- The see-through leaf of a small powered cabinet door, in front of food.
- Datum: the hinge axis at the leaf's mid-height.
- Top and bottom rails: their faces stand 725.5 mm apart, with facing grooves 5.4 mm wide and 8 mm deep. The grooves begin 10 mm from the hinge, with a round end, and run out at 205 mm. In each rail two M3 set screws with nylon tips, 35 and 145 mm from the hinge, press the leaf against the groove's front wall.
- Hinge side: a stile with a groove 5.4 mm wide, its floor 2.5 mm from the hinge axis. It is bonded to the leaf.
- Free edge at 205 mm; a soft strip is put over it.
- A small motor turns the door by its top rail, with 3.2 N m at most.
- Wiped many times a day; guests may knock it.
- 400 a year.

A light leaf spares the motor and hits softly. In 5 mm clear acrylic it weighs 0.89 kg, where glass would weigh about 1.9 kg and could splinter into the food. The thickness leaves 0.4 mm of play in the grooves, which the rails' set screws take up. The sheet must be extruded: that keeps within 5%, or 0.25 mm, so at least 0.15 mm of play is left. Cast sheet may be 0.9 mm too thick, and would not enter.

The outline does all the locating, so one laser cut shapes the part. But the cut leaves stress in the edges, and they would craze and crack under alcohol wipes or adhesive. So each leaf must be annealed before it is bonded, for 3 hours at 75 to 80 °C with slow cooling, and the door is wiped with mild soap and water, never with alcohol. The body is 202.2 mm wide and fills the 725.5 mm between the rails. It stops 0.3 mm short of the stile's groove floor.

At each end a tongue 191 mm wide reaches 7.8 mm into the rail, 0.2 mm short of the groove's floor. The rail's face seats the leaf only beside the hinge, where the body runs on past the tongue. Should the leaf slip under its set screws, its free edge sinks by 0.2 mm at most, which does no harm. The tongue starts 14 mm from the hinge, because the groove's rounded end would foul a square corner within 12.7 mm of it. Both ends are alike and the sheet has no front or back, so one piece serves either door.

The model, in build123d:

```python
"""Door leaf."""

from functools import cache
from build123d import *

FLANGE_T = 1
CAB_Z = 256
CAB_TOP = 1200
SKIN_T = 1.52
CEILING_Z, CEILING_T, FLOOR_T = 1106, 4.76, 6.35
CEILING_TOP = CEILING_Z + CEILING_T
CAP_H = CAB_TOP - SKIN_T - CEILING_TOP
FLOOR_Z = CAB_Z + SKIN_T + CAP_H
FLOOR_TOP = FLOOR_Z + FLOOR_T
ROOM_H = CEILING_Z - FLOOR_TOP
HINGE_X = 207
DOOR_GAP = 2
GLASS_T = 5
RAIL_H = 12.7
GROOVE_DEPTH = 8
GROOVE_END = 10
DOOR_PLAY = 1.5
RAIL_L, GLASS_H = HINGE_X - DOOR_GAP, ROOM_H - 2 * (FLANGE_T + RAIL_H) - DOOR_PLAY
STILE_CORE = 2.5


@cache
def make_door_leaf():
    """Lies flat, with its height along y. Origin on the hinge line at half height; a tongue at each end enters a rail."""
    with BuildPart() as leaf:
        with BuildSketch():
            with Locations((-RAIL_L, 0)):
                Rectangle(RAIL_L - STILE_CORE - 0.3, GLASS_H, align=(Align.MIN, Align.CENTER))
                Rectangle(RAIL_L - GROOVE_END - 4, GLASS_H + 2 * GROOVE_DEPTH - 0.4, align=(Align.MIN, Align.CENTER))
        extrude(amount=GLASS_T / 2, both=True)
    return leaf.part


result = make_door_leaf()
```
